A drone's top cover must come off often and go back on a foam gasket. Two of these hold its nose down; screws elsewhere hold its tail.

- The cover slides 15 mm aft to close. Slid forward again, it must lift straight off.
- On the cover: a boss with an M3 threaded insert, 6 mm long, flush with the boss's face. The boss's hole runs on behind the insert, clear of an M3 thread.
- On the frame: a 1.52 mm deck with an open slot, 10 mm wide at the deck's edge and narrowing to 5.3 mm. The slot's end centre lies 8 mm from the edge.
- Closed, the boss's face is 2.0 mm above the deck's underside, and the part's axis is at the slot's end centre.
- The nose may start up to 0.5 mm high and must be drawn down as it slides.
- Pull: up to 50 N. Rain and dust.
- 800 a year.

Sliding has to do the pulling, so the head's upper side is a cone. It rises at least 0.7 mm from the head's edge to 7 mm diameter, which covers a nose that starts 0.5 mm high. Inside the cone a narrow flat ring seats under the deck when the cover is home.

The neck is 5 mm in diameter and 2 mm long, to suit the slot and the boss's height. The head is a hexagon 10 mm across flats, so a spanner can tighten it. Its corners reach 5.8 mm from the axis; the 15 mm slide puts the axis 7 mm beyond the deck's edge, so it lifts free.

I turn it in free-cutting 303 stainless, which needs no plating against rain. The M3 thread ends in a 2.3 mm undercut so that the neck seats flat on the boss. There 50 N gives 12 MPa.

CAD program (CadQuery, mm):

```python
"""Cover stud. Z = 0 is the boss's face, 2 mm above the deck's underside; the thread points up."""

import math
import cadquery as cq

STUD_NECK = (5, 2)
STUD_HEAD = (10, 2.8)
STUD_THREAD = 6.5

STUD_RELIEF = (2.3, 1.5)

foot = -STUD_NECK[1] - STUD_HEAD[1]

hexagon = (
    cq.Workplane("XY")
    .workplane(offset=foot)
    .polygon(6, 2 * STUD_HEAD[0] / math.sqrt(3))
    .extrude(STUD_THREAD - foot)
)

stud = (
    cq.Workplane("XZ")
    .polyline([
        (0, STUD_THREAD),
        (2.4 / 2, STUD_THREAD),
        (3 / 2, STUD_THREAD - 0.3),
        (3 / 2, STUD_RELIEF[1]),
        (STUD_RELIEF[0] / 2, STUD_RELIEF[1]),
        (STUD_RELIEF[0] / 2, 0),
        (STUD_NECK[0] / 2, 0),
        (STUD_NECK[0] / 2, -STUD_NECK[1]),
        ((STUD_NECK[0] + 2) / 2, -STUD_NECK[1]),
        ((STUD_HEAD[0] + 2) / 2, -STUD_NECK[1] - 1.2),
        ((STUD_HEAD[0] + 2) / 2, foot),
        (0, foot),
    ])
    .close()
    .revolve(360, (0, 0, 0), (0, 1, 0))
    .intersect(hexagon)
)

result = stud
```
